A robot arm's cast foot is open underneath, where the supply wires are joined. Design the lid that closes it. The foot has a recess in its lower face: a hexagon 195 mm across flats, with corners rounded to 41 mm, 6.2 mm deep. Six M3 threads lie on Ø184, one at the middle of each flat. A solid NBR rubber gasket of the same outline, 10 mm wide and 1.5 mm thick, goes in first and should end up at about 1.2 mm.

The foot stands flat on a steel plate, so nothing may stick out below it, including the screw heads, which are 3 mm high. The lid sees no load except the gasket's push. Cleaning water may creep in under the foot. The lid comes off when the wiring is repaired. Plan for 600 a year.

What is left to choose is the sheet. The recess is 6.2 deep; take off 1.2 for the gasket and 3 for the screw heads, and 2.0 remains. A 1.5 mm sheet leaves the heads 0.5 mm clear of the stand.

I take 5052-H32 aluminium: it resists water that stands under the foot, and needs no paint there. A laser cuts outline and holes in one go, with no tool to pay for at 600 a year. The part stays flat.

The outline is the recess's, set in by 0.5 mm all round, so the lid drops in without fitting. That makes it 194 mm across flats, with corners of 40.5 mm. The six holes are Ø3.4. They lie 5 mm from the edge, which leaves 3.3 mm of metal outside each hole.

With the solid rubber gasket of the brief, this lid doesn't seal at the corners. To squeeze solid rubber by a fifth takes at least 0.7 MPa, or 7 N on each millimetre of a gasket 10 mm wide. Round a corner the gasket runs 102 mm from screw to screw, and a strip of the sheet as wide and as long would bow between them by 7 × 102⁴ / (384 × 70,000 × 2.8) = 10 mm, where the squeeze is only 0.3 mm. The gasket would be tight near the screws only, and water could pass between them. A plate three times as thick, with its screw heads sunk, would weigh three times as much and could still bow by up to 10 / 27 = 0.37 mm. So I ask the gasket's designer for soft closed-cell foam rubber instead, 2 mm thick, that takes no more than 0.04 MPa to squeeze to 1.2 mm. Foam that soft doesn't stop a screw, so each screw also passes a metal spacer, 1.2 mm thick, Ø6 outside and Ø3.4 inside. It sits in a Ø5.5 hole in the foam, which grips it, so it doesn't drop out when the gasket is put in from below. The strip then bows by less than 0.6 mm, which leaves the corners at least 0.2 mm of the 0.8 mm squeeze. The gasket must be changed before the lid is made, because the lid seals only with this one. The lid's own shape stays the same, since the spacers hold it at the 1.2 mm reckoned above. The model below is of the lid alone.

CAD program (CadQuery, mm):

```python
"""Base cover. Its lower face, where the screw heads lie, is at z = 0: 3.5 mm above the foot's lower face.
Its upper face is meant to press on six 1.2 mm spacers in a foam gasket, not on solid rubber."""

import math
import cadquery as cq

LEAD = 0.5  # gap between the lid's edge and the recess
POCKETS = 6
COVER_FLATS, COVER_CORNER, COVER_CIRCLE = 195, 41, 184  # cover under the base
COVER_T = 1.5
CLEARANCE = {2.5: 2.9, 3: 3.4, 4: 4.5, 5: 5.5, 6: 6.6, 8: 9, 10: 11}


def cover_outline(inset=0):
    """The recess's rounded hexagon, set in by inset all round"""
    corner_radius = (COVER_FLATS / 2 - inset) / math.cos(math.pi / POCKETS)
    return (
        cq.Sketch()
        .regularPolygon(corner_radius, POCKETS)
        .vertices()
        .fillet(COVER_CORNER - inset)
        .reset()
    )


cover = (
    cq.Workplane("XY")
    .placeSketch(cover_outline(LEAD))
    .extrude(COVER_T)
    .faces(">Z")
    .workplane(origin=(0, 0, 0))
    .polarArray(COVER_CIRCLE / 2, 0, 360, POCKETS)
    .hole(CLEARANCE[3])
)

result = cover
```
